Shoppers should hear our robot coming. Design the enclosure for its loudspeaker, which mounts on a flat, vertical frame wall of 2.5 mm aluminium.

The loudspeaker has a 78 mm square frame with four holes on a 63 mm square. Its basket is 72 mm across at the front, and its magnet reaches 34 mm behind the frame. It faces away from the wall.

Take the wall's outer face as datum. The body cover leans, and is 74 mm out from it at the nearest; a 12 mm screw boss inside the cover, in line with the speaker and 37 mm below the upper board, comes to 68 mm. Circuit boards above and below leave 150 mm of height; along the wall there are 250 mm. The wall may close the back of the enclosure. The speaker's two-core lead goes to the upper board, and should leave at the top, 14 mm from the wall, in line with the speaker. The speaker weighs about 180 g, and the robot crosses small sills. 200 a year, indoors.

I let the frame wall be the back, so the box is an open tray that comes off a core in one pull. It is moulded in ABS; an aluminium tool is enough for 200 a year.

The tray is 140 × 100 mm and 55 mm deep, with 2.5 mm walls and 1° of draft. That leaves 21 mm behind the magnet, and at least 19 mm between the box's front and the cover, or 13 mm at the cover's screw boss.

A 73 mm opening takes the basket. Round it, four pillars on the 63 mm square give the tapping screws more length than the thin front has. Their holes taper the way the core draws.

Two ears, 2.5 mm thick, make the base 176 mm long and take one rivet each. With the wall that is a 5 mm grip. The 10 mm hole for the lead lies across the pull, and is the one feature that needs a slide.

The model, in build123d:

```python
"""Speaker box. z = 0 is the frame wall's outer face; z points away from the wall, and y up."""

from build123d import *

MID = Align.CENTER
MAX = Align.MAX
BELOW = (MID, MID, MAX)
CUT = Mode.SUBTRACT
AFT = (1, 0, 0)
LEFT = (0, -1, 0)
RIGHT = (0, 1, 0)
UP = (0, 0, 1)
BOTH = (-1, 1)
WALL = 3
MOULD_DRAFT = 1
MIDDLE = 10  # the box's middle, along the robot
SHEET = 2.5  # thickness of the frame wall, and of the ears
FRAME_HALF = 150
SPEAKER_BOX, SPEAKER_X = (140, 100, 55), -25
RIVET_HOLE = 4.1
PILOT = 2.3


def site(x, y, z, way=UP, across=None):
    """A place whose z axis points along way."""
    return Location(Plane((x, y, z), x_dir=across or (RIGHT if abs(way[0]) == 1 else AFT), z_dir=way))


def grid(dx, dy):
    return [(sx * dx / 2, sy * dy / 2) for sx in BOTH for sy in BOTH]


def spread(at, points, z=0):
    return [at * Pos(x, y, z) for x, y in points]


def within(frame, sites):
    return [frame.inverse() * at for at in sites]


def drill(sites, d, depth=12, lead=1):
    with Locations(*[at * Pos(0, 0, lead) for at in sites]):
        Cylinder(d / 2, depth + lead, align=BELOW, mode=CUT)


def outline(*corners):
    """A polygon; a third number rounds that corner."""
    area = sum(a[0] * b[1] - a[1] * b[0] for a, b in zip(corners, corners[1:] + corners[:1]))
    with BuildSketch() as shape:
        Polygon(*[c[:2] for c in (corners if area > 0 else corners[::-1])], align=None)
        for x, y, r in (c for c in corners if len(c) > 2):
            fillet(shape.vertices().sort_by_distance((x, y, 0))[0], r)
    return shape.sketch.face()


def rounded(w, h, r, at=(0, 0), grow=0):
    return outline(*[(at[0] + sx * (w / 2 + grow), at[1] + sy * (h / 2 + grow), max(r + grow, 1)) for sx, sy in ((-1, -1), (1, -1), (1, 1), (-1, 1))])


def along_z(shape, z0, z1, mode=Mode.ADD):
    extrude(Plane.XY.offset(z0) * shape, z1 - z0, dir=UP, mode=mode)


SPEAKER = site(MIDDLE, -FRAME_HALF, 540, LEFT)
SPEAKER_RIVETS = spread(SPEAKER, [(s * (SPEAKER_BOX[0] / 2 + 10), 0) for s in BOTH], SHEET)
SPEAKER_HOLES, SPEAKER_LEAD = grid(63, 63), (site(SPEAKER_X, SPEAKER_BOX[1] / 2, 14, RIGHT), 10)
SPEAKER_UNIT = SPEAKER * Pos(SPEAKER_X, 0, SPEAKER_BOX[2])
SPEAKER_SCREWS = spread(SPEAKER_UNIT, SPEAKER_HOLES, 0.8)


def speaker_form(inset=0):
    with BuildPart() as body:
        extrude(rounded(*SPEAKER_BOX[:2], 8, grow=-inset), SPEAKER_BOX[2] - inset, taper=MOULD_DRAFT)
        fillet(body.edges().group_by(Axis.Z)[-1], 4 - inset)
        if not inset:
            along_z(rounded(SPEAKER_BOX[0] + 36, 20, 8), 0, SHEET)  # ears
    return body.part


deep = SPEAKER_BOX[2]
with BuildPart() as box:
    add(speaker_form())
    add(speaker_form(2.5), mode=CUT)
    with Locations(*spread(Pos(SPEAKER_X, 0, deep - 1), SPEAKER_HOLES)):
        Cone(3.2, 3.4, 11, align=BELOW)
    drill([Pos(SPEAKER_X, 0, deep)], 73, WALL)
    drill(within(SPEAKER, SPEAKER_RIVETS), RIVET_HOLE)
    with Locations(*within(SPEAKER, SPEAKER_SCREWS)):
        Cone(PILOT / 2 + 0.1, PILOT / 2 - 0.05, 14, align=BELOW, mode=CUT)
    drill([SPEAKER_LEAD[0]], SPEAKER_LEAD[1], 4)

result = box.part
```
